This hollow shaft turns at up to 3,600 rpm in a robot joint. It joins the motor's rotor to the gear and the brake, while a slower cable tube turns inside it. Positions are from its gear end.

- Gear cam: 25 mm bore with a flat 11.7 mm from the axis, 0 to 9 mm.
- Bearings, 25 × 37 × 7 mm: 9 to 16 and 34.2 to 41.2 mm.
- Rotor: 40 mm bore, bonded, 19.7 to 33.7 mm.
- Brake hub: 25.03 mm bore with the same flat, 41.2 to 50.9 mm. An encoder ring follows, to 52.9 mm.
- Cable tube: 15 mm outside. Its 15 × 21 × 3 mm lip seal sits in the gear end, and its 15 × 21 × 4 mm bearing in the other end.
- Motor torque: 0.75 N m continuous, 1.35 N m peak.
- Grease at one end, brake dust at the other.
- 1,500 a year, with all seats running true.

Everything sits on one axis, so the shaft is turned from bar and its seats are ground. Stainless 303 cuts freely and does not rust. It also expands less than aluminium, which helps the bearing fits.

The outside steps up toward the middle. Seats of 25.01 mm carry the gear cam and the first bearing from one end, and the second bearing, brake hub and encoder ring from the other. Between the bearings, a 39.97 mm seat takes the rotor, with a low collar as its stop.

Inside, an 18 mm bore clears the cable tube by 1.5 mm all round. It opens to 21 mm at each end for the tube's seal and bearing.

The flats at both ends carry torque. They are only 0.8 mm deep, because the wall outside those 21 mm pockets is about 2 mm. That leaves 11.7 − 10.5 = 1.2 mm.

CAD program (CadQuery, mm):

```python
"""Large rotor shaft. Its gear end lies at z = -43.3, and it runs from there toward -z; z = 0 is the mouth of the joint's barrel."""

import math
import cadquery as cq

LEAD, SMALL_LEAD = 0.5, 0.3  # lead-in chamfers
SLIP = 0.03
BEARING_TIGHT = 0.01
BEARING_BOND = 0.02


class LARGE:
    """J1, J2 and J3"""
    main = (50, 80, 13)  # crossed roller bearing
    spline_width, cup, cup_gap = 7.5, 21.3, 3  # strain wave cup set 20
    tube_seal, tube_bearing = (15, 21, 3), (15, 21, 4)  # the cable tube's lip seal and its 6702
    bearing, bearing_ring, shaft_bore, drive_flat = (25, 37, 7), 28.8, 18, 0.8  # 6805
    stack, winding, rotor_bore = 10, 5, 40  # frameless motor 70 x 10
    brake_length = 12


MAIN_FRONT = -6
MAGNET_OVER = 2

j = LARGE

# stations along the cartridge, from the mouth inward
j.main_back = MAIN_FRONT - j.main[2]
j.cup_face = j.main_back - j.cup_gap
j.flat = j.bearing[0] / 2 - j.drive_flat
j.spline_front = j.cup_face - j.cup
j.spline_back = j.spline_front - j.spline_width
j.front_bearing = j.spline_back - 1.5
j.wall_back = j.front_bearing - j.bearing[2]
j.stack_front = j.wall_back - 0.7 - j.winding
j.stack_back = j.stack_front - j.stack
j.rotor_front, j.rotor_back = j.stack_front + MAGNET_OVER, j.stack_back - MAGNET_OVER
j.rear_bearing = j.rotor_back - 0.5
j.rear_back = j.rear_bearing - j.bearing[2]
j.floor_back = j.rear_back - 1
j.brake_back = j.floor_back - j.brake_length
j.shaft_back = j.brake_back + 1.3


def chamfered(points):
    """A profile of (r, z); a third value chamfers that corner."""
    out = []
    for k, (r, z, *size) in enumerate(points):
        for other in (points[k - 1], points[(k + 1) % len(points)]) if size else [None]:
            share = size[0] / math.dist((r, z), other[:2]) if other else 0
            out.append((r + share * (other[0] - r), z + share * (other[1] - z)) if other else (r, z))
    return out


def rotor_shaft_profile(j):
    seat, step, rotor, bore = (j.bearing[0] + BEARING_TIGHT) / 2, j.bearing_ring / 2 - 0.2, (j.rotor_bore - SLIP) / 2, j.shaft_bore / 2
    seal, seal_floor, rest, rest_floor = j.tube_seal[1] / 2, j.spline_front - j.tube_seal[2], (j.tube_bearing[1] + BEARING_BOND) / 2, j.shaft_back + j.tube_bearing[2]
    return [(bore, seal_floor), (seal, seal_floor), (seal, j.spline_front, SMALL_LEAD), (seat, j.spline_front, LEAD), (seat, j.wall_back), (step, j.wall_back), (step, j.rotor_front + 1.5),
            (rotor + 1, j.rotor_front + 1.5), (rotor + 1, j.rotor_front), (rotor, j.rotor_front), (rotor, j.rotor_back, LEAD), (step, j.rotor_back), (step, j.rear_bearing),
            (seat, j.rear_bearing), (seat, j.shaft_back, SMALL_LEAD), (rest, j.shaft_back, SMALL_LEAD), (rest, rest_floor), (bore, rest_floor)]


def drive_flat(j, low, high):
    """The block that cuts a flat on the rotor shaft."""
    return (
        cq.Workplane("XY", origin=(j.flat, 0, low))
        .box(j.drive_flat + 0.2, j.bearing[0], high - low, centered=(False, True, False))
    )


shaft = (
    cq.Workplane("XZ")
    .polyline(chamfered(rotor_shaft_profile(j)))
    .close()
    .revolve(360, (0, 0), (0, 1))
    .cut(drive_flat(j, j.front_bearing, j.spline_front))
    .cut(drive_flat(j, j.shaft_back, j.rear_back))
)

result = shaft
```
